A toy motor with a plain 1 mm shaft, 3.6 mm long from its mounting face, needs its first gear. The mating wheel has 36 teeth of module 0.3, shifted -0.3, at 7.2 mm centres, and its face lies 1.6 to 2.8 mm from that mounting face. The motor's plate ends at 1.2 mm, and from 5 mm on a wheel of radius 5.6 turns on a parallel axis 7.2 mm away. The stage must give 3:1 at 13,000 rpm and hold 0.45 mN m at stall, in greased gears inside a cat ball that gets dropped. We need 300,000 a year, fitted by hand.

A 3:1 stage against 36 teeth means 12 teeth here, shifted +0.3 to thicken their roots. I mould it in acetal, which runs quietly on its mate and stands being stretched over a shaft.

With no flat or knurl on the shaft, the grip has to come from the fit. The bore is 0.97 mm and held between 0.93 and 0.99, so it is always smaller than the shaft. About 1 mm of material remains between bore and tooth roots.

The bore is blind and 2.3 mm deep. The assembler presses until the shaft meets its floor, and the height is then right without a gauge. The pinion spans 1.3 to 4.4 mm from the motor's face, which covers the wheel and stays 0.6 mm clear of the next one. The closed end also takes the gate in its middle, so no knit line weakens the stretched hub.

The model, in FreeCAD:

```python
"""Motor pinion. z = 0 is its open end, 1.3 mm from the motor's mounting face; the shaft enters there and points to -Z."""

import math
import FreeCAD as App
import Part
from FreeCAD import Vector

MODULE = 0.3
PINION_TEETH = 12
SHIFT, BACKLASH, PRESSURE_ANGLE = 0.3, 0.06, 20
PINION_L, PINION_BORE_L, PINION_PRESS = 3.1, 2.3, 0.03  # pressed on to the floor of its blind bore: 3 % strain, and 30 times the stall torque
MOTOR_SHAFT_D = 1


def polar(r, angle):
    return Vector(r * math.cos(math.radians(angle)), r * math.sin(math.radians(angle)), 0)


def gear_outline(teeth, shift, turn=0):
    """Involute spur teeth with full-round roots; the first tooth points `turn` degrees from +X."""
    alpha = math.radians(PRESSURE_ANGLE)
    pitch_r = MODULE * teeth / 2
    base_r, tip_r, root_r = pitch_r * math.cos(alpha), pitch_r + MODULE * (1 + shift), pitch_r - MODULE * (1.25 - shift)
    thickness = MODULE * (math.pi / 2 + 2 * shift * math.tan(alpha)) - BACKLASH / 2
    involute = lambda angle: math.tan(angle) - angle
    half = lambda r: math.degrees(thickness / (2 * pitch_r) + involute(alpha) - involute(math.acos(base_r / r)))
    radii = [base_r + (tip_r - base_r) * step for step in (0, 0.4, 1)]
    pitch = 360 / teeth
    arcs = []
    for tooth in range(teeth):
        at = turn + tooth * pitch
        rising, falling = ([polar(r, at + side * half(r)) for r in radii] for side in (-1, 1))
        arcs += [
            Part.Arc(*rising),
            Part.Arc(rising[-1], polar(tip_r, at), falling[-1]),
            Part.Arc(*falling[::-1]),
            Part.Arc(falling[0], polar(root_r, at + pitch / 2), polar(base_r, at + pitch - half(base_r))),
        ]
    return Part.Face(Part.Wire([arc.toShape() for arc in arcs]))


def pinion_outline():
    return gear_outline(PINION_TEETH, SHIFT)


down = Vector(0, 0, -1)
sink_r = MOTOR_SHAFT_D / 2 + 0.15

pinion = pinion_outline().extrude(down * PINION_L)
pinion = pinion.cut(Part.makeCylinder((MOTOR_SHAFT_D - PINION_PRESS) / 2, PINION_BORE_L, Vector(0, 0, 0), down))
pinion = pinion.cut(Part.makeCone(sink_r, 0, sink_r, Vector(0, 0, 0), down))  # 90 degree countersink

result = pinion
Part.show(result)
```
